The lifting plate on top of a plastic wafer pod would collect charge, because the roof under it insulates. This part links the plate to the grounded left handle. It carries no load.

Positions in mm from the pod's axis, z from its underside:
- Plate end: an M4 screw at (-45, 45) passes between a roof post ending at z 314.5 and a boss of the plate at z 316. Whatever lies between them is clamped. Beside the boss, the plate's underside is at z 329.
- Handle end: an upright wall, 3 thick, centred on y 47.7, runs outward from x -167.5. It stands 2 proud of a lug whose top is z 308.
- Way between: a channel from y 46.2 to 55.8, between ribs that end at x -159 and rise to z 314.5 at most. A roof rib crosses it at x -69, with its top at z 314.5.
- It is laid in from above, before the plate.
- Washing in pure water, drying at 60 °C.
- Quantity: 30,000 a year.

Both ends can be held by what is already there, so the strip needs no screw of its own. It is moulded in dissipative PC, which drains charge and stands the washing.

The gap between post and boss sets the thickness at 1.5 mm. An eye, 15 mm across with a 4.5 mm hole, fills that gap and is clamped by the plate's screw.

From there the strip, 8 mm wide, crosses the roof rib at z 314.5, steps down between x -88 and -95, and runs flat at z 308 to the lug. It ends in a fork whose lips stand 2.4 mm apart. On the 3 mm wall each jaw is sprung open by 0.3 mm, which keeps the contact closed. With square lower edges the lips would land on top of the wall, 0.3 mm over it on each side, and the fork would not go on from above. These edges therefore have a 45 degree chamfer of 0.6 mm, which opens the fork to 3.6 mm at its underside, 0.3 mm clear of the wall on each side. Pressed down, the fork spreads its own jaws. A tab beside the eye rises 13 mm, to the plate's underside. The mould's parting follows the underside, so the step needs no slide.

CAD program (OpenSCAD, mm):

```openscad
// Grounding strip.

$fn = 96;

eps = 0.01;
DRAFT = 1;
DATUM = -1;  // the load port's reference plane, 1 below the pod's underside
CLEAR_D = 4.5;
RIB_TOP = 314.5;
POST = 45;
POST_TOP = 316;
LUG_Y = 38;
LUG_Z = 294;
LUG_H = 14;
SPIGOT_W = 22;
STRIP_Y = 51;
STRIP_W = 8;
STRIP_T = POST_TOP - RIB_TOP;
EYE_D = 15;
STRIP = [[-162, LUG_Z + LUG_H], [-95, LUG_Z + LUG_H], [-88, RIB_TOP], [-POST, RIB_TOP]];  // its underside: x, z
FLANGE_Z = DATUM + 330;

function reversed(points) = [for (i = [len(points) - 1 : -1 : 0]) points[i]];

// Closes the +X half of an outline by its mirror image.
function both_sides(half) = concat(half, [for (p = reversed(half)) [-p.x, p.y]]);

// A drafted block about (x, y), w by h at its root.
module pad(x, y, w, h, root, end, draft = DRAFT) {
    inset = 2 * (end - root) * tan(draft);
    translate([x, y, root])
        linear_extrude(end - root, scale = [(w - inset) / w, (h - inset) / h])
            square([w, h], center = true);
}

module fork() {
    r = 1;  // rounds the corners at the foot of the slot
    foot = [for (a = [0 : -5 : -90]) [2.1 - r + r * cos(a), r + r * sin(a)]];
    polygon(both_sides(concat(
        [[3.6, -2], [3.6, 14], [2.1, 14], [1.2, 13], [1.2, 12], [2.1, 11]],
        foot
    )));
}

// Its eye is clamped under a boss of the hoist flange; each jaw of its fork is drawn 0.3 into the wall of the handle's spigot.
module grounding_strip() {
    top = [for (k = [0 : 3]) [STRIP[k].x - (k > 0 && k < 3 ? 0.6 : 0), STRIP[k].y + STRIP_T]];
    difference() {
        union() {
            translate([0, STRIP_Y, 0])
                rotate([90, 0, 0])
                    linear_extrude(STRIP_W, center = true)
                        polygon(concat(STRIP, reversed(top)));
            pad(-POST - 11, STRIP_Y, STRIP_T, STRIP_W - 1, POST_TOP, FLANGE_Z);
            translate([-POST, POST, RIB_TOP])
                cylinder(d = EYE_D, h = STRIP_T);
        }
        translate([-POST, POST, RIB_TOP - eps])
            cylinder(d = CLEAR_D, h = STRIP_T + 2 * eps);
    }
    translate([STRIP[0].x, LUG_Y + SPIGOT_W / 2 - 1.3, LUG_Z + LUG_H])
        rotate([0, 0, 90])
            difference() {
                linear_extrude(STRIP_T)
                    fork();
                // A 45 degree chamfer of 0.6 under the lips leads the fork onto the wall from above
                pad(0, 12.5, 3.6 + 2 * eps, 6, -eps, 0.8, 45);
            }
}

grounding_strip();
```
